The rear bearing of a servo motor has to slide endways as the shaft warms, but its housing is aluminium, which grows about twice as much as the bearing. This part is the bearing's seat.

- Housing bore: 72 mm, 19.5 mm deep to a shoulder.
- Bearing: 62 mm outside, 16 mm wide, floating.
- A wave washer of 61.4 mm outside diameter lies between bearing and shoulder, in 2.5 mm of room, and pushes with 140 N.
- Radial load: 470 N.
- Temperature: 0 to 90 °C, assembled at 20 °C.
- The seat must run true to the housing's spigot within 0.03 mm.
- Needed: 1,500 a year.

The seat must grow with the bearing, so it is steel. Cut straight into the aluminium, a 62 mm bore would open by about 62 × 10 × 10⁻⁶ × 70 = 0.04 mm more than the bearing at 90 °C, and the bearing could creep.

The same growth tries to free the insert in its housing. Its outside is therefore 72.09 mm, 0.09 mm over the bore. Heat takes back about 0.05 mm, and it stays tight.

The wall is 5 mm. The length of 19.5 mm fills the housing's depth and covers bearing, washer room and 1 mm of lead.

It is turned from C45 tube with stock left in the bore. Shrinking would distort a finished seat, so it is bored to 62.01 mm in place, true to the spigot. A 0.8 mm chamfer at the front of the bore leads the bearing in, and one on the outside leads the insert into the housing.

The part in OpenSCAD (millimetres):

```openscad
// Bearing insert. The steel seat in which the rear bearing slides. Shrunk into
// the housing, where it stays 0.04 tight at 90 C, or 0.02 if the housing's bore
// (JS6) and the insert's outside (js6) are at their limits, and then bored true
// to the spigot. z = 0 is the housing's joint face, at the foot of the spigot
// and 29 in front of the insert; Z points to the shaft end.

$fn = 180;

BRACKET_L = 49;
END_PLATE_T = 5;
STACK_L = 231;
STACK_FRONT = -BRACKET_L - END_PLATE_T;
STACK_REAR = STACK_FRONT - STACK_L;
HOUSING_X = STACK_REAR - END_PLATE_T;
REAR_BEARING = [30, 62, 16];  // 6206
REAR_BEARING_X = -320;
BOSS_Z = -29;
SPRING_ROOM = 2.5;
INSERT_D = 72;
INSERT_SHRINK = 0.09;
INSERT_BORE = REAR_BEARING[1] + 0.01;  // the bore is the middle of H6
SPRING_Z = REAR_BEARING_X - HOUSING_X - REAR_BEARING[2] - SPRING_ROOM;
CHAMFER = 0.8;

module insert_section() {
    bore_r = INSERT_BORE / 2;
    outer_r = (INSERT_D + INSERT_SHRINK) / 2;

    polygon([
        [bore_r, BOSS_Z - CHAMFER],
        [bore_r, SPRING_Z + CHAMFER],
        [bore_r + CHAMFER, SPRING_Z],
        [outer_r - CHAMFER, SPRING_Z],
        [outer_r, SPRING_Z + CHAMFER],
        [outer_r, BOSS_Z],
        [bore_r + CHAMFER, BOSS_Z]
    ]);
}

module insert() {
    rotate_extrude() insert_section();
}

insert();
```
